The underside of a rotary stage is open round its bearing, and grease would escape there. This cover closes it. The stage bolts down on the same face, so nothing may stand above that face.

- Recess in the housing: 164 mm across, 3.3 mm deep, with four M3 threads on a 153 mm circle.
- The housing's opening inside the recess is 128 mm across.
- A ring 90 to 117 mm in diameter turns 4 mm inside the mounting face and must not be touched.
- A 90 mm light path along the axis must stay fully clear.
- There is no load but the cover's own weight, in any attitude.
- Indoor air. 120 a year, two to a machine.

With no load to carry, a flat washer of sheet is enough. I laser-cut it from 3 mm 5052-H32; only the countersinks need a second operation. It is then tumbled and anodised.

At 163 mm across it drops into the 164 mm recess with 0.5 mm all round. The recess is 3.3 deep, so the cover lies 0.3 mm below the mounting face. The M3 heads are countersunk for the same reason; they need 1.9 mm of depth, which the 3 mm sheet gives.

The hole is 92 mm, so a slightly off-centre cover still leaves the 90 mm light path free. Round that hole the cover reaches 12.5 mm under the turning ring with a gap of 0.7 mm. This long narrow gap holds grease back without a rubbing seal, which would add friction. It doesn't keep out fine dust or liquid, and indoor air allows that.

The model, in FreeCAD:

```python
"""Rear cover. z = 0 is the face that lies on the recess's floor, 3.3 inside the mounting face; z runs out of the stage, to the countersunk face."""

import math
import FreeCAD as App
import Part
from FreeCAD import Vector

M3_D, M3_CLEAR = 3, 3.4
COUNTERSINK = 2.24  # ISO 10642 head, in thread diameters


def polar(r, angle):
    return r * math.cos(math.radians(angle)), r * math.sin(math.radians(angle))


def circle_of(count, r, start=0):
    return [polar(r, start + 360 * k / count) for k in range(count)]


APERTURE = 90
REAR_D, REAR_T, REAR_PLAY, REAR_SCREWS = 164, 3, 0.5, circle_of(4, 76.5)  # rear cover
CRADLE_HOLE = APERTURE + 2


def countersunk_holes(shape, spots, level, d, clear, depth):
    lead = (COUNTERSINK * d - clear) / 2
    for x, y in spots:
        shape = shape.cut(Part.makeCylinder(clear / 2, depth, Vector(x, y, level - depth)))
        shape = shape.cut(Part.makeCone(clear / 2, clear / 2 + lead, lead, Vector(x, y, level - lead)))
    return shape


REAR_COVER_D = REAR_D - 2 * REAR_PLAY

cover = Part.makeCylinder(REAR_COVER_D / 2, REAR_T)
cover = cover.cut(Part.makeCylinder(CRADLE_HOLE / 2, REAR_T))
cover = countersunk_holes(cover, REAR_SCREWS, REAR_T, M3_D, M3_CLEAR, REAR_T)

result = cover
Part.show(result)
```
